In our disc thyristor, a loose wafer stack of about 65 g needs centring in its ceramic housing. The same piece guides the cathode pole down, and lets the lid close only with the pole's slot over the gate wire.

Heights are from the top of the stack's silicone edge.
- Silicone edge: 51.1 mm across, 4 mm deep. Below it the anode disc, 49.7 mm across, is bare.
- Housing bore: 54.5 mm ± 1%, as fired.
- Pole: 42 mm across, ending at −0.2 mm. Its 2.5 mm slot runs right across, with its roof at +7.3 mm.
- Lid underside: +7.8 mm.
- Gate wire: radial at +2.8 mm, 1.1 mm over its sleeve. It enters a 1.5 mm tube at 27 mm radius.

Keep at least 7 mm round the piece from disc to tube. It sees 125 °C and dry nitrogen, which must flow past. Assembly is by hand; our moulds have two parts, no slides. We need 20,000 a year.

The piece must grip the stack, take up an uneven bore and insulate at 125 °C, so I compression mould it in silicone.

The skirt is 50.9 mm inside and stretches 0.2 mm over the stack. It is closed all round and 4 mm deep, so the path from disc to tube goes under its foot and up its outside: 1.9 + 5.5 + 0.6 = 8 mm.

Six lugs reach 0.35 mm beyond the nominal bore radius. A bore 1% oversize takes 0.27 mm of that, so they still touch. Gas passes between them. The nearest sit 30° either side of the wire, because one in line would hit the tube on the way down.

A collar of 42.4 mm bore with a 1 mm lead-in guides the pole. Opposite the wire, a 2.2 mm key enters the slot; with the slot elsewhere, the pole lands on the key. A 1.4 mm notch holds the sleeved wire in line. It opens upward and the mould parts under the shelf, so no slide is needed.

The model, in CadQuery:

```python
"""Locator ring. A closed skirt grips the element, a shelf covers its edge, and a collar that reaches the lid guides the cathode pole."""

import cadquery as cq

HEIGHT = 26
CATHODE_H, CATHODE_HEAD = 12, 3.5
ANODE_H = 10
BOSS_D = 42
POCKET_DEPTH = 7.5
CERAMIC_BORE = 54.5
GATE_Z = 17
SHEET = 0.5
DISC_T = 2.4
COAT_D = 51.1
COAT_H = 1.8
COAT_WRAP = 2.2
STACK_BORE = BOSS_D + 0.4  # of the stack's silicone edge, and of the locator round the pole
LOCATOR_D, LOCATOR_WALL, LOCATOR_STRETCH, LOCATOR_R = 53.4, 1.5, 0.2, 0.5
LOCATOR_LEAD_IN, LOCATOR_END_PLAY = 1, 0.2
LUGS, LUG_R, LUG_SQUEEZE, LUG_LEAD_IN = 6, 1, 0.35, 0.7
KEY_W, KEY_L, KEY_LEAD_IN = 2.2, 4, 0.5
NOTCH_W = 1.4
LID_Z = HEIGHT - CATHODE_HEAD - SHEET
WAFER_Z = ANODE_H + DISC_T
SHELF_Z = WAFER_Z + COAT_H
POCKET_Z = HEIGHT - CATHODE_H + POCKET_DEPTH

bore, skirt, outside = STACK_BORE / 2, (COAT_D - LOCATOR_STRETCH) / 2, LOCATOR_D / 2
foot, top, key_h = -COAT_H - COAT_WRAP, LID_Z - LOCATOR_END_PLAY - SHELF_Z, POCKET_Z - LOCATOR_END_PLAY - SHELF_Z

ring = (
    cq.Workplane("XZ")
    .moveTo(skirt, foot)
    .lineTo(outside, foot)
    .lineTo(outside, LOCATOR_WALL)
    .lineTo(bore + LOCATOR_WALL + LOCATOR_R, LOCATOR_WALL)
    .tangentArcPoint((-LOCATOR_R, LOCATOR_R))
    .lineTo(bore + LOCATOR_WALL, top)
    .lineTo(bore + LOCATOR_LEAD_IN, top)
    .lineTo(bore, top - LOCATOR_LEAD_IN)
    .lineTo(bore, 0)
    .lineTo(skirt - LOCATOR_R, 0)
    .tangentArcPoint((LOCATOR_R, -LOCATOR_R))
    .close()
    .revolve(360, (0, 0, 0), (0, 1, 0))
)

# lugs press on the as-fired bore, and let the gas pass between them
lugs = (
    cq.Workplane("XY", origin=(0, 0, foot))
    .polarArray(CERAMIC_BORE / 2 + LUG_SQUEEZE - LUG_R, 180 / LUGS, 360, LUGS)
    .circle(LUG_R)
    .extrude(LOCATOR_WALL - foot)
    .faces("<Z")
    .edges()
    .chamfer(LUG_LEAD_IN)
)

# the lid goes down only with its slot over this key
key = (
    cq.Workplane("YZ", origin=(KEY_L - bore, 0, 0))
    .moveTo(0, key_h / 2)
    .rect(KEY_W, key_h)
    .extrude(-KEY_L - LOCATOR_LEAD_IN)
    .faces(">Z")
    .edges("|X")
    .chamfer(KEY_LEAD_IN)
)

# the notch holds the gate wire in line with the key
notch = (
    cq.Workplane("YZ")
    .moveTo(0, top)
    .slot2D(2 * (top - (GATE_Z - SHELF_Z)) + NOTCH_W, NOTCH_W, 90)
    .extrude(outside)
)

result = ring.union(lugs).union(key).cut(notch)
```
